Background: each wheel of a pool robot also drives half of the scrubbing brush. A free gear between them makes the brush turn the same way as the wheel.
- Meshes with the wheel's gear, 45 teeth, centre distance 46.5 mm, and with the brush gear, 15 teeth, centre distance 24 mm. Module 1.5, 20°; both mates have teeth 8 mm wide, which start 3.5 mm from the side frame on the brush gear and 4.5 mm from it on the wheel's gear.
- Turns on a fixed, ground steel sleeve, 10 mm outside and 12 mm long. The sleeve starts at the side frame, 3.5 mm before the teeth.
- A washer, 12 mm across, closes the sleeve's outer end.
- The brush takes 0.2 N m at 69 rpm, in either direction.
- It works in the open, in pool water with sand.
- Needed: 40,000 a year.

Seventeen teeth follow from both distances: 46.5 / 0.75 − 45 and 24 / 0.75 − 15. The load is small, 0.2 N m / 11.25 mm = 18 N at the teeth, so what matters is running wet on steel without grease. Acetal does that, and injection moulding gives finished teeth.

The bore is about 10.2 mm at its inner end and 10.4 mm at the outer one, a loose fit that lets water flush grit out. A hub reaches 3.3 mm back towards the side frame. It holds the teeth in line with the brush gear's and lengthens the bearing to 11.3 mm, so the gear tilts less. The wheel gear's teeth stand 1 mm further out, so about 7 mm of the width meshes there, ample for 18 N. On the 12 mm sleeve this leaves 0.7 mm of end play.

A ring-shaped pocket in the outer face leaves a 2.5 mm web between hub and rim, each about 2 mm thick. Without it the thick middle would sink and pull the teeth out of round.

The part in build123d (millimetres):

```python
"""Brush idler. z points outwards from the inner face of its teeth, which lies 3.5 mm outside the side frame."""

import math
from build123d import *

CUT = Mode.SUBTRACT
WALL = 2.5
DRAFT = 0.7
MODULE = 1.5
BACKLASH = 0.3
GEAR_W = 8
BRUSH_IDLER_T = 17
RACE_D = 10
RACE_L = 12
RACE_IN = 3.5
Z = Vector(0, 0, 1)
SIDES = (-1, 1)


def polar(r, angle):
    return r * math.cos(math.radians(angle)), r * math.sin(math.radians(angle))


def slope(angle):
    return math.tan(math.radians(angle))


def outline(points):
    """A face through plane points. (u, v, r) is a rounded corner, and a list among them a smooth curve through its points."""
    spot = lambda p, end: Vector(*(p[end] if isinstance(p, list) else p)[:2])
    runs = []
    for before, p, after in zip(points[-1:] + points[:-1], points, points[1:] + points[:1]):
        if isinstance(p, list):
            runs.append((spot(p, 0), spot(p, -1), Edge.make_spline([Vector(*q) for q in p])))
        elif len(p) > 2 and p[2]:
            corner = spot(p, 0)
            a, b = (spot(before, -1) - corner).normalized(), (spot(after, 0) - corner).normalized()
            half = math.acos(a.dot(b)) / 2
            start, end = (corner + way * (p[2] / math.tan(half)) for way in (a, b))
            runs.append((start, end, Edge.make_three_point_arc(start, corner + (a + b).normalized() * (p[2] / math.sin(half) - p[2]), end)))
        else:
            runs.append((spot(p, 0), spot(p, 0), None))
    edges = []
    for (_, end, curve), (start, _, _) in zip(runs, runs[1:] + runs[:1]):
        edges += [curve] if curve else []
        edges += [Edge.make_line(end, start)] if (end - start).length > 1e-6 else []
    face = Face(Wire(edges))
    return face if face.normal_at().Z > 0 else -face


def cone(at, way, d, length, angle=DRAFT):
    """A boss or core of diameter d at its start, narrowing by the draft angle."""
    return Solid.make_cone(d / 2, d / 2 - length * slope(angle), length, Plane(at, z_dir=way))


def turned(points):
    """A profile (r, z) turned about z."""
    return Solid.revolve(Plane.XZ * outline(points), 360, Axis.Z)


def gear_face(teeth):
    """Involute teeth of 20 degrees, the first on +x."""
    pitch = MODULE * teeth / 2
    base, tip, root = pitch * math.cos(math.radians(20)), pitch + MODULE, pitch - 1.25 * MODULE
    involute = lambda r: math.tan(a := math.acos(min(base / r, 1))) - a
    half = lambda r: math.degrees((math.pi * MODULE - BACKLASH) / (4 * pitch) + involute(pitch) - involute(r))
    start, edges = max(base, root), []
    for k in range(teeth):
        at = lambda r, side, tooth=k: Vector(*polar(r, tooth * 360 / teeth + side * half(r)))
        edges += [Edge.make_three_point_arc(at(start, side), at((start + tip) / 2, side), at(tip, side)) for side in SIDES]
        edges += [Edge.make_line(at(root, side), at(start, side)) for side in SIDES if start > root]
        edges += [Edge.make_line(at(tip, -1), at(tip, 1)), Edge.make_line(at(root, 1), at(root, -1, k + 1))]
    return Face(Wire(edges))


def toothed(teeth, z=0.0):
    return Solid.extrude(Pos(0, 0, z) * gear_face(teeth), (0, 0, GEAR_W))


def cored(r0, r1):
    return turned([(r0, WALL), (r1, WALL), (r1 + 0.1, GEAR_W + 1), (r0 - 0.1, GEAR_W + 1)])


def idler_hub():
    return cone((0, 0, 0), -Z, RACE_D + 4.4, RACE_IN - 0.2)


def idler_bore():
    return cone((0, 0, -RACE_IN), Z, RACE_D + 0.18, RACE_L, -0.55)


with BuildPart() as gear:
    add([toothed(BRUSH_IDLER_T), idler_hub()])
    add([cored(RACE_D / 2 + 2.2, 8.9), idler_bore()], mode=CUT)

result = gear.part
```
